At two places on a conveyor a pusher shoves bowls sideways across the belts, and between the belts, at one place also beyond the last belt, the bowl's foot would drop. A support is needed on the steel bed there. From the bed's surface the belts' tops are 2 mm high; the gap between two belts is 64 mm, across the bed. The foot is 172 mm long, along the belts, and 112 mm wide. It has to slide over without catching, with a bowl of up to 1 kg, and the bed is washed with water. Six supports go on each machine, or 150 a year.

The support has to be low enough for the belts to carry the bowl in normal running, yet high enough to stop the foot dropping. Sheet of 1.5 mm does both: its top lies half a millimetre under the belts.

I cut a plain 20 x 58 mm strip from 304 by laser and spot-weld it to the bed. Its long side lies along the push. In the 64 mm gap it leaves 3 mm to each belt, so a belt that wanders a little doesn't rub. Two strips 100 mm apart bear the 172 mm foot near both ends.

The corners have a 3 mm radius, so no point catches the fibre or a cleaning cloth. With 10 N on it, strength doesn't matter. A plastic strip would slide better, but it would need screws or glue on a bed that is washed.

CAD program (build123d, mm):

```python
"""Short skid. Half a millimetre under the belts' top, it bears a bowl that is pushed across them.

z is the height above the floor, and the bed's surface lies at DECK_Z; y runs along the push."""

from build123d import *

SKIN = 1.5
DECK_Z = 210
SKID_SIZE = (20, 58)
PLANES = {"x": Plane.YZ, "y": Plane.XZ, "z": Plane.XY}
WAYS = {"x": (1, 0, 0), "y": (0, 1, 0), "z": (0, 0, 1)}


def oblongs(wide, high, spots=((0, 0),), radius=0):
    with BuildSketch() as sketch:
        with Locations(*spots):
            if 2 * radius >= min(wide, high):
                SlotOverall(max(wide, high), min(wide, high), rotation=90 * (high > wide))
            elif radius:
                RectangleRounded(wide, high, radius)
            else:
                Rectangle(wide, high)
    return sketch.sketch


def pad(sketch, axis, span, mode=Mode.ADD):
    """Extrudes a sketch over span. Along x its coordinates are (y, z), along y (x, z), along z (x, y); axis may be a Plane."""
    plane, way = (axis, axis.z_dir) if isinstance(axis, Plane) else (PLANES[axis], Vector(WAYS[axis]))
    extrude(Pos(way * min(span)) * (plane.location * sketch), amount=abs(span[1] - span[0]), dir=way, mode=mode)


with BuildPart() as part:
    pad(oblongs(*SKID_SIZE, radius=3), "z", (DECK_Z, DECK_Z + SKIN))

result = part.part
```
